All positions are from the centre of the left knee of a 1.3 m walking robot. The shin links that knee to the ankle and houses the two ankle drives.

- Knee drive: output face 30 mm outwards, 64 mm flange, M4 threads every 30° on a 26 mm radius, a 2.5 mm dowel hole, and a cable from its middle. The thigh's knee ring, 48.5 mm in radius, fills the space inside that face. The knee folds 140°.
- Ankle drives: 60 mm across, 60 mm long, outputs forward, on axes 84 and 151 mm down, 2.5 and 6 mm inwards. Front faces 24 mm ahead, each with six M3 threads on a 27.5 mm radius. Their 38 mm output flanges stand 2.5 mm proud of these, and the upper crank's hub is 43 mm across. Cranks and rods move in front.
- Ankle axis: 299 mm down, 16 mm ahead, 12 mm inwards. Two flanged bushes, 10 mm outside, flange seats 47 mm apart. The foot pitches 45° up and 30° down, and must meet solid stops 2° beyond. Its two stop lugs, ahead of the axis and behind it, are rounded to 9.95 mm about the roll axis. It also rolls 15° each way, and 2° more to stops of its own. Its rod ends, 18 mm across, lie 24.5 mm ahead of the ankle axis and 4 mm below it, beside lugs that reach 29 mm to each side.
- A polyurethane buffer with an M4 stud, 135.5 mm down and 28 mm outwards at the back, stops the unpowered knee.
- A short M3 button screw sits in the front, 50.5 mm down and 38 mm inwards.
- Loads: 72.6 Nm at the knee, 680 N landing, up to 2.2 kN in each rod, where the controller limits it.
- 50 a year.

The knee drives the shin from one side only, so its cheek must carry the whole leg load. The ankle lies 47 mm inside the cheek's middle, and a 680 N landing bends the cheek with 32 Nm. I therefore leave the cheek 12 mm thick behind the drive's flange and 13.5 mm round it, and mill the shin in one piece from 7075-T6, with no joint in that path. Where the front wall joins it, 44 mm down, the cheek is still 12 mm thick, and the landing stresses it to about 30 MPa. Behind the cable's groove 5 mm is left at the knee, but only 1.5 mm at the groove's lower end, 60 mm down, where the front wall shares the load.

Below the knee it is a trough, open at the back so that both drives slide in from there. The front wall is 7 mm thick, recessed to 4 mm where the drives seat, with openings for the cranks. The inner wall is 3 mm. The bevel along the outer front edge leaves 1.8 mm at the trough's corner, and 1 mm beside the upper drive's seat. Shallow grooves in the front give the rods room.

The lower end is a fork with 7.5 mm cheeks, reamed in line for the bushes. A 12 mm wide keel stands between them, and its two flanks stop the foot at 47° up and 32° down. A groove inside the cheek leads the cable down from the knee.

The model, in FreeCAD:

```python
"""Left shin."""

import math
import FreeCAD as App
import Part
from FreeCAD import Vector

X, Y, Z = Vector(1, 0, 0), Vector(0, 1, 0), Vector(0, 0, 1)
ANKLE_Z = 50
KNEE_Z = 349
KNEE_FACE = 30
ANKLE = Vector(-12, -16, ANKLE_Z - KNEE_Z)  # from the knee
PLAY = 0.04
LEAD_IN = 0.4
PIN_PRESS = 0.02
CLEARANCE = {3: 3.4, 4: 4.5}
COUNTERBORE = {3: 6, 4: 7.5}
DOWEL_D = 2.5
DOWEL_L = 6

SMALL_BODY_D, SMALL_FLANGE_D = 60, 38
SMALL_MOUNT_R, SMALL_MOUNT_ANGLES = 27.5, range(0, 360, 60)
LARGE_FLANGE_D = 64
LARGE_BOLT, LARGE_BOLT_R, LARGE_BOLT_ANGLES = 4, 26, range(0, 360, 30)
LARGE_DOWEL_AT = (26, 75)  # in the output flange: radius and angle
PILOT = 1.5
NOSE = 2.5
KNEE_RING_R = 48.5
BUFFER = (10, 15, 4, 10)
BUFFER_AT = (28, -135.5)
SHIN_FRONT, SHIN_BACK, SHIN_SEAT, SHIN_FLOOR, CHEEK_R, CHEEK_X, SHIN_TOP = -28, 30, -24, -21, 36, (KNEE_FACE - PILOT, 42), -44
SHIN_BEVEL_X, SHIN_BEVEL_ANGLE = 26, 56
SHIN_OUTLINE = [(CHEEK_X[1], 40), (CHEEK_X[1], -34, 80), (36, -80, 80), (32.5, -174, 40), (22, -212, 60), (19, -270, 60), (19, -315), (-43, -315), (-43, -270, 60), (-40, -210, 60), (-44, -174, 40), (-44, 40)]
SHIN_ROOM = [(CHEEK_X[0], 45), (CHEEK_X[0], -122, 10), (23, -130, 6), (23, -139, 6), (CHEEK_X[0], -148, 10), (CHEEK_X[0], -176, 20), (17.5, -214, 20), (15, -266, 9), (-39.5, -266, 9), (-37, -210, 20), (-41, -174, 20), (-41, 45)]  # open to the back
ROD_GROOVE, ROD_GROOVE_DEPTH = [(8, 20), (21, 20), (24, 116, 6), (8, 116, 6)], 3.5  # from the ankle
CORNER_SCREW = (-38, -50.5)  # in the inner top corner of the shin's face
CRANK_AT = {"Upper": (-2.5, -84), "Lower": (-6, -151)}
CRANK_FACE, CRANK_D = SHIN_SEAT - NOSE, 46
CRANK_OPENING = {"Upper": CRANK_D - 1, "Lower": SMALL_FLANGE_D + 1}
LEVER, LEVER_DROP, ROD_X = 24.5, 4, 16.5  # the foot's balls: ahead of the ankle, below it and to each side
BALL_W = 9
ROD_EYE = (18, 6.75)
BALL_SPACER = (7.5, 2)
FORK_HALF = 23.5
FORK_H = 27
ANKLE_EYE_R = 12
BUSH_D = 10
TOE_UP, TOE_DOWN, ANKLE_ROLL, OVERRUN = 45, 30, 15, 2  # the controller's limits, and how far beyond them the stops lie
KEEL_W, KEEL_TIP = 12, 16  # a keel in the shin's fork meets the foot's crowned lugs, toe up and toe down, at any roll
LUG_END = 29
ROD_SLOT = BALL_W + 2 * BALL_SPACER[1] + 0.1
CROWN_R = ROD_X - ROD_SLOT / 2  # of the two middle lugs, about the roll axis
GROOVE_W = 17


def facing(at, out, x_way):
    """The frame of a face: z points out of it."""
    return App.Placement(at, App.Rotation(x_way, out.cross(x_way), out, "ZXY"))


def front(y=0):
    """Profiles in x and z; extrudes toward -y."""
    return facing(Vector(0, y, 0), -Y, X)


def flank(x=0):
    """Profiles in y and z; extrudes toward +x."""
    return facing(Vector(x, 0, 0), X, Y)


def polar(r, angle, z=0):
    return Vector(r * math.cos(math.radians(angle)), r * math.sin(math.radians(angle)), z)


def outline(corners):
    """A face through corners (u, v) or (u, v, radius)."""
    spots, ends, edges = [Vector(c[0], c[1], 0) for c in corners], [], []
    for k, here in enumerate(spots):
        back = (spots[k - 1] - here).normalize()
        on = (spots[(k + 1) % len(spots)] - here).normalize()
        r, half = corners[k][2] if len(corners[k]) > 2 else 0, back.getAngle(on) / 2
        leg = r / math.tan(half)
        middle = here + (back + on).normalize() * (r / math.sin(half) - r) if leg > 1e-6 else None
        ends.append((here + back * leg, middle, here + on * leg))
    for (start, middle, end), following in zip(ends, ends[1:] + ends[:1]):
        if middle is not None:
            edges.append(Part.Arc(start, middle, end).toShape())
        if (following[0] - end).Length > 1e-6:
            edges.append(Part.LineSegment(end, following[0]).toShape())
    return Part.Face(Part.Wire(edges))


def slot(u, v, length, d):
    """An upright slot about (u, v); the length is between the centres of its ends."""
    r, low, high = d / 2, v - length / 2, v + length / 2
    return Part.Face(Part.Wire([
        Part.LineSegment(Vector(u + r, low, 0), Vector(u + r, high, 0)).toShape(),
        Part.Arc(Vector(u + r, high, 0), Vector(u, high + r, 0), Vector(u - r, high, 0)).toShape(),
        Part.LineSegment(Vector(u - r, high, 0), Vector(u - r, low, 0)).toShape(),
        Part.Arc(Vector(u - r, low, 0), Vector(u, low - r, 0), Vector(u + r, low, 0)).toShape(),
    ]))


def extruded(face, plane, start, end):
    """The face set on a plane and extruded between two heights over it."""
    solid = face.translated(Vector(0, 0, start)).extrude(Vector(0, 0, end - start))
    return solid.transformed(plane.toMatrix())


def both_sides(half):
    """The corners of one half, and those of its mirror image."""
    return [*half, *[(-c[0], *c[1:]) for c in reversed(half)]]


def eye(r, right, left):
    """Two corners that carry an outline over the top of a circle about the origin, between its tangents from two points."""
    def corner(u, v, way):
        touch = math.atan2(v, u) + way * math.acos(r / math.hypot(u, v))
        return (r * (1 - math.sin(touch)) / math.cos(touch), r, r)
    return [corner(*right[:2], 1), corner(*left[:2], -1)]


def recess(at, out, d, depth):
    """A seat with its lead-in, to cut; out points out of its mouth."""
    lead = Part.makeCone(d / 2 + LEAD_IN, d / 2, LEAD_IN, at, -out)
    return lead.fuse(Part.makeCylinder(d / 2, depth - LEAD_IN, at - out * LEAD_IN, -out))


def bore(at, along, d, depth, through=True, head_d=0, head_h=0):
    """A drilled, tapped or reamed hole from its mouth, or from the seat of its screw's head."""
    lift = 1 if head_d or through else 0.3
    cutter = Part.makeCylinder(d / 2, depth + lift + (0.3 if through else 0), at - along * lift, along)
    if head_d:  # the counterbore above the seat
        cutter = cutter.fuse(Part.makeCylinder(head_d / 2, head_h, at - along * head_h, along))
    return cutter


def clear(at, along, size, depth, sunk):
    return bore(at, along, CLEARANCE[size], depth, head_d=COUNTERBORE[size], head_h=sunk)


def output_screws(face, grip, sunk, angles):
    """A link's holes for the screws into the output flange of a large unit."""
    along = -face.Rotation.multVec(Z)
    return [clear(face.multVec(polar(LARGE_BOLT_R, a, grip)), along, LARGE_BOLT, grip, sunk) for a in angles]


def output_dowel(face):
    """A link's dowel in an output flange, which fixes the joint's zero."""
    return bore(face.multVec(polar(*LARGE_DOWEL_AT)), face.Rotation.multVec(Z), DOWEL_D - PIN_PRESS, DOWEL_L / 2, False)


def nose_screws(face, grip, sunk):
    """A link's holes for the screws into the front of a small unit."""
    along = -face.Rotation.multVec(Z)
    return [clear(face.multVec(polar(SMALL_MOUNT_R, a, grip - NOSE)), along, 3, grip, sunk) for a in SMALL_MOUNT_ANGLES]


knee_face = facing(Vector(KNEE_FACE, 0, 0), X, -Z)
crank_faces = {name: facing(Vector(x, CRANK_FACE, z), -Y, Z) for name, (x, z) in CRANK_AT.items()}
shin_screws, shin_dowel = output_screws(knee_face, 7, 6, LARGE_BOLT_ANGLES[1:]), output_dowel(knee_face)
shin_nose_screws = [screw for face in crank_faces.values() for screw in nose_screws(face, 2.3, 2)]
buffer_thread = bore(Vector(BUFFER_AT[0], SHIN_BACK, BUFFER_AT[1]), -Y, BUFFER[2], BUFFER[3] + 1.5, False)
corner_thread = bore(Vector(CORNER_SCREW[0], SHIN_FRONT, CORNER_SCREW[1]), Y, 3, SHIN_FLOOR - SHIN_FRONT)


def crown(drop):
    """The section of the foot's middle lugs, about the roll axis."""
    return outline(both_sides([(CROWN_R, -drop), (CROWN_R, CROWN_R, CROWN_R)]))


def make_left_shin():
    y, z = ANKLE.y, ANKLE.z
    ahead, behind = (SHIN_FRONT, -48, 40), (SHIN_BACK, -50, 40)
    part = extruded(outline(SHIN_OUTLINE), front(), -40, 40)
    side = outline([behind, *eye(CHEEK_R, behind, ahead), ahead, (SHIN_FRONT, z - ANKLE_EYE_R, ANKLE_EYE_R), (y + ANKLE_EYE_R - 1, z - ANKLE_EYE_R, ANKLE_EYE_R), (0, z + 36, 60), (SHIN_BACK, -180, 40)])
    part = part.common(extruded(side, flank(), -50, 50))

    up, rise = TOE_UP + OVERRUN, LUG_END * math.sin(math.radians(ANKLE_ROLL + OVERRUN))
    for way in (1, -1):  # room for the foot's outer lugs and the rod ends, as it rolls at full toe-up
        plane = flank(ANKLE.x + way * KEEL_W / 2) * App.Placement(Vector(y, z, 0), App.Rotation(Z, -up))
        part = part.cut(extruded(slot(-LEVER, rise / 2 - LEVER_DROP, rise, ROD_EYE[0] + 1), plane, 0, way * 40))

    bevel = facing(Vector(SHIN_BEVEL_X, SHIN_FRONT, 0), polar(1, SHIN_BEVEL_ANGLE + 180), polar(1, SHIN_BEVEL_ANGLE - 90))
    part = part.cut(extruded(outline([(0, -260), (30, -260), (30, -22), (0, -52, 25)]), bevel, -40, 40))

    part = part.cut(Part.makeCylinder(KNEE_RING_R + 2.5, 80, Vector(CHEEK_X[0], 0, 0), -X))
    part = part.cut(extruded(outline(both_sides([(45, 10), (45, SHIN_TOP)])), flank(CHEEK_X[0]), 0, -80))

    part = part.cut(extruded(outline(SHIN_ROOM), front(SHIN_FLOOR), 0, SHIN_SEAT - 2 * SHIN_BACK))
    for x, height in CRANK_AT.values():
        part = part.cut(recess(Vector(x, SHIN_FLOOR, height), Y, SMALL_BODY_D + PLAY, SHIN_FLOOR - SHIN_SEAT))

    for name, (x, height) in CRANK_AT.items():
        part = part.cut(Part.makeCylinder(CRANK_OPENING[name] / 2, 80, Vector(x, -40, height), Y))
    fork = outline(both_sides([(FORK_HALF, -20), (FORK_HALF, FORK_H, 6.5), (KEEL_W / 2, FORK_H, 5.5), (KEEL_W / 2, KEEL_TIP)]))
    part = part.cut(extruded(fork.translated(Vector(ANKLE.x, z, 0)), front(), -40, 40))

    toe_up, toe_down = -App.Rotation(X, -up).multVec(Y), App.Rotation(X, TOE_DOWN + OVERRUN).multVec(Y)
    for lug, x_way in ((toe_up, X), (toe_down, -X)):  # the keel's flanks are the lugs' seats
        part = part.cut(extruded(crown(CROWN_R), facing(ANKLE, lug, x_way), 0, 45))

    for way in (1, -1):
        groove = outline([(way * u, *rest) for u, *rest in ROD_GROOVE])
        part = part.cut(extruded(groove.translated(Vector(ANKLE.x, z, 0)), front(SHIN_FRONT), 0, -ROD_GROOVE_DEPTH))

    part = part.cut(recess(Vector(CHEEK_X[0], 0, 0), -X, LARGE_FLANGE_D + PLAY, PILOT))
    # the cable's way
    part = part.cut(extruded(slot(0, -LARGE_BOLT_R, 2 * LARGE_BOLT_R, GROOVE_W), flank(CHEEK_X[1] - 5), 0, -90))

    ankle_bore = bore(Vector(ANKLE.x + 31, y, z), -X, BUSH_D, 62)
    part = part.removeSplitter()
    part = part.cut([*shin_screws, shin_dowel, *shin_nose_screws, buffer_thread, corner_thread, ankle_bore])
    return part.removeSplitter().Solids[0]


result = make_left_shin()
Part.show(result)
```
